- Holds the flight battery under a survey drone. The crew change the pack by hand after each flight and slide it lengthwise to balance the craft.
- Datum: the tray's centre, y lengthwise.
- Above: four 6 mm posts with M3 threads at x = ±22, y = ±65.
- Below: a pack 50 wide, 180 long and 37 mm high, weighing 700 g, on a foam pad 36 x 172 x 3 mm.
- Two straps, 20 mm wide and 1.5 mm thick, go round pack and tray at y = ±35.
- A fuse holder, 20 x 48 mm, sticks to the underside at x = 37, y = 0.
- The red battery lead, 4 mm thick, comes down through the tray to this holder and goes back up, near x = 37, y = ±48.
- Room: 106 mm between the leg sockets.
- Load: 125 N down on landing.
- Battery leads run close by, in dust and damp. If one chafes through, a short would be a fire.

A chafed lead must not find metal, so the tray is phenolic laminate, 2 mm thick and routed to 90 x 180 mm. Aluminium would be stiffer, but it conducts and weighs about twice as much.

Each strap pulls 62.5 N, 30 mm from the nearest posts. That is 1,875 N mm on the 49 mm of plate between the strap slots, or 57 MPa, against about 100 MPa for such laminate. The pack, strapped tight against it, also stiffens it.

The strap slots are 24 x 4 mm, centred 26.5 mm from the middle, so the straps drop straight down the pack's sides. The screw holes are countersunk 6.8 mm on the battery's side. They lie over the pack but outside the pad, and a standing head could rub through the wrapping once the foam is squeezed. Six slots, 8 mm wide, lighten the edges. The two end ones on the fuse's side also pass the red lead, with 1.5 mm to spare at its nearer side. Square edges there could cut the lead's insulation as the craft shakes, so these slots are rounded by 0.5 mm on both faces. All six are, so that the tray can be fitted either way round.

The model, in FreeCAD:

```python
"""Battery tray. The battery's side is up; the screws are sunk so that no head can chafe the pack."""

import FreeCAD as App
import Part
from FreeCAD import Vector

M3_CLEAR = 3.4
M3_SINK = 6.8
PLATE_T = 2
TRAY_W = 90
TRAY_L = 180
BATTERY_SIZE = (50, 180, 37)
STRAP_YS = (-35, 35)
STRAP_T = 1.5
STRAP_SLOT = (4, 24)
TRAY_WINDOW_X, TRAY_WINDOWS = 36.5, [(-58, 40), (0, 56), (58, 40)]  # y, length
WINDOW_EDGE_R = 0.5  # the red battery lead passes through, and a square edge could cut it


def corners(x, y):
    return [(x, y), (-x, y), (-x, -y), (x, -y)]


TRAY_HOLES = corners(22, 65)


def slot(x, y, width, length):
    """A slot along y through the plate, centred on x, y; the length is overall."""
    r = width / 2
    h = length / 2 - r
    a, b, c, d = [Vector(x + i, y + j, 0) for i, j in corners(r, h)]
    wire = Part.Wire([
        Part.Arc(a, Vector(x, y + h + r, 0), b).toShape(),
        Part.LineSegment(b, c).toShape(),
        Part.Arc(c, Vector(x, y - h - r, 0), d).toShape(),
        Part.LineSegment(d, a).toShape(),
    ])
    return Part.Face(wire).extrude(Vector(0, 0, PLATE_T))


STRAP_SLOTS = [(s * (BATTERY_SIZE[0] / 2 + STRAP_T), y) for y in STRAP_YS for s in (1, -1)]

part = Part.makeBox(TRAY_W, TRAY_L, PLATE_T, Vector(-TRAY_W / 2, -TRAY_L / 2, 0))
part = part.makeFillet(8, [e for e in part.Edges if abs(e.CenterOfMass.z - PLATE_T / 2) < 0.01])

for x, y in STRAP_SLOTS:
    part = part.cut(slot(x, y, *STRAP_SLOT))
for y, length in TRAY_WINDOWS:
    for x in (TRAY_WINDOW_X, -TRAY_WINDOW_X):
        part = part.cut(slot(x, y, 8, length))

# the windows' edges on the two faces
window_edges = [
    e for e in part.Edges
    if abs(e.CenterOfMass.z - PLATE_T / 2) > PLATE_T / 2 - 0.01
    and abs(abs(e.CenterOfMass.x) - TRAY_WINDOW_X) < 5
]
part = part.makeFillet(WINDOW_EDGE_R, window_edges)

sink_depth = (M3_SINK - M3_CLEAR) / 2  # 90 degree countersink
for x, y in TRAY_HOLES:
    part = part.cut(Part.makeCylinder(M3_CLEAR / 2, PLATE_T, Vector(x, y, 0)))
    part = part.cut(Part.makeCone(M3_CLEAR / 2, M3_SINK / 2, sink_depth, Vector(x, y, PLATE_T - sink_depth)))

result = part
Part.show(result)
```
